- A rocking arm: a crank's coupler pushes its rear end, and a sample clamp shakes at its front. It swings ±5.5° at up to 30 Hz, endlessly.
- Datum: vertical pivot axis and the arm's mid-height.
- Pivot shaft: 25.02 seat, 24 long between a shoulder and a locknut.
- Coupler pin: 17 diameter, 52 behind. On one side of the machine the coupler lies above the arm, on the other below. Its bearing ring seats 8.5 from mid-height; its body begins at 7, with a 26 hole round the ring.
- Clamp: seats on a face 80 in front; one central M8 x 40 screw enters 27 deep, with two 4 mm dowels 11 to each side and 7 below.
- A moulded shield, 15.2 long where it sits on a 32 x 24 neck, is trapped behind the clamp, with a gasket squeezed to 0.8 between the two.
- Rubber lips, 35 in front and 18.5 to each side, must always wipe a surface concentric with the pivot.
- Loads: 730 N sideways 132 in front; 2,140 N at the pin, 15.5 off mid-height.
- Splashes. 1,600 a year.

Its own mass adds to the load, so I mill it from 7075-T6: light, and strong in fatigue. Hub and tail are symmetrical in height, so one part serves both sides.

The hub is 44 across and 24 high. In front of it a drum of R40 meets the seal. The lips wander between about 22 and 33 degrees from the arm's centre line, and the drum is free from 22 to 36. That needs a waist of 22 x 24 in front. It sees 730 N x 89 mm = 65 N m, or 34 MPa.

The tail thins to 12 to pass 1 mm under the coupler. At its root, 2,140 N x 30 mm gives 31 MPa in bending, and the twist of 2,140 N x 15.5 mm adds about 28 MPa in shear, so the steps have R5. Raised eyes of 24 diameter on both faces reach the bearing ring.

The M8 thread starts 13 deep, so the clamp's screw has a long free length to stretch. The neck has a shoulder 64 from the pivot, where the shield seats.

The part in build123d (millimetres):

```python
"""Rocker. About its pivot; the arm points to -y, the tail to +y."""

import math
from build123d import *

CLEAR = {3: 3.4, 4: 4.5, 5: 5.5, 6: 6.6, 8: 9}
REACH = 132
TAIL = 52
ARM_W, ARM_H, ARM_NECK_W, ARM_NECK_Y, HUB_D = 36, 24, 32, -64, 44
ARM_BORE_L, ARM_TAP = 13, 30  # the thread begins deep in the arm, so that the yoke's screw stretches over 26
DRUM_R, DRUM_ANGLE, WAIST_W, WAIST_Y, WAIST_R = 40, 36, 22, -49, 6.5  # the seal's side lips run on an arc about the pivot
TONGUE_W, TONGUE_T, TONGUE_ROOT, TONGUE_R, EYE_D, EYE_H = 32, 12, 22, 5, 24, 2.5
THROAT = 34
YOKE_BACK_T = 12
YOKE_RIB_T = 6  # throat, back and rib of the clamp's yoke add up to the way from the clamp's axis to the arm's end face
YOKE_REAR = THROAT + YOKE_BACK_T + YOKE_RIB_T
DOWEL_D, DOWEL_L, YOKE_DOWELS = 4, 12, [(11, -7), (-11, -7)]
SMALL_END = (17, 22, 30, 14)
PIVOT_BEARING = (25, 36, 52, 43)  # the pivot shaft's bearing, below the arm; only its bore of 25 is used here, for the hub
UNDERCUT_R = 1
SIDES = (1, -1)  # right, left


def polar(r, angle):
    return r * math.cos(math.radians(angle)), r * math.sin(math.radians(angle))


end = YOKE_REAR - REACH
rim, ramp = polar(DRUM_R, DRUM_ANGLE - 90), WAIST_Y - (ARM_W - WAIST_W) / 2
flank = [(WAIST_W / 2, -math.sqrt(DRUM_R ** 2 - WAIST_W ** 2 / 4)), (WAIST_W / 2, WAIST_Y), (ARM_W / 2, ramp), (ARM_W / 2, ARM_NECK_Y), (ARM_NECK_W / 2, ARM_NECK_Y), (ARM_NECK_W / 2, end)]
with BuildPart() as rocker:
    with BuildSketch() as plan:
        Circle(HUB_D / 2)
        with BuildLine():
            Polyline(*flank)
            Polyline(*[(-x, y) for x, y in flank])
            Line(flank[-1], (-flank[-1][0], end))
            for side in SIDES:
                RadiusArc((side * rim[0], rim[1]), (side * flank[0][0], flank[0][1]), side * DRUM_R)
            Polyline(rim, (HUB_D / 2 - 2, 0), (2 - HUB_D / 2, 0), (-rim[0], rim[1]))
        make_face()
        Rectangle(TONGUE_W, TAIL, align=(Align.CENTER, Align.MIN))
        with Locations((0, TAIL)):
            Circle(TONGUE_W / 2)
        fillet([v for v in plan.vertices() if abs(math.hypot(v.X, v.Y) - HUB_D / 2) < 0.01 and abs(v.Y) > 1], 10)
        fillet([v for v in plan.vertices() if abs(abs(v.X) - WAIST_W / 2) < 0.01], WAIST_R)
    extrude(amount=ARM_H / 2, both=True)
    with BuildSketch(Plane.YZ) as steps:
        with Locations(*[(TONGUE_ROOT, s * (TONGUE_T + ARM_H) / 2) for s in SIDES]):
            Rectangle(TAIL, ARM_H, align=(Align.MIN, Align.CENTER))
        fillet(steps.vertices().group_by(Axis.X)[0], TONGUE_R)
    extrude(amount=HUB_D, both=True, mode=Mode.SUBTRACT)
    with Locations((0, TAIL)):
        Cylinder(EYE_D / 2, TONGUE_T + 2 * EYE_H)
        Hole(SMALL_END[0] / 2)
    Hole(PIVOT_BEARING[0] / 2)
    for d, size in ((SMALL_END[0], 0.3), (PIVOT_BEARING[0], UNDERCUT_R)):
        chamfer([e for e in rocker.edges().filter_by(GeomType.CIRCLE) if e.is_closed and e.radius == d / 2], size)
    with Locations(Plane.XZ.offset(-end)):
        Hole(CLEAR[8] / 2, ARM_BORE_L)
        Hole(8 / 2, ARM_TAP)
        Hole(6.8 / 2, ARM_TAP + 3)
        with Locations(*YOKE_DOWELS):
            Hole(DOWEL_D / 2, DOWEL_L / 2 + 1)

result = rocker.part
```
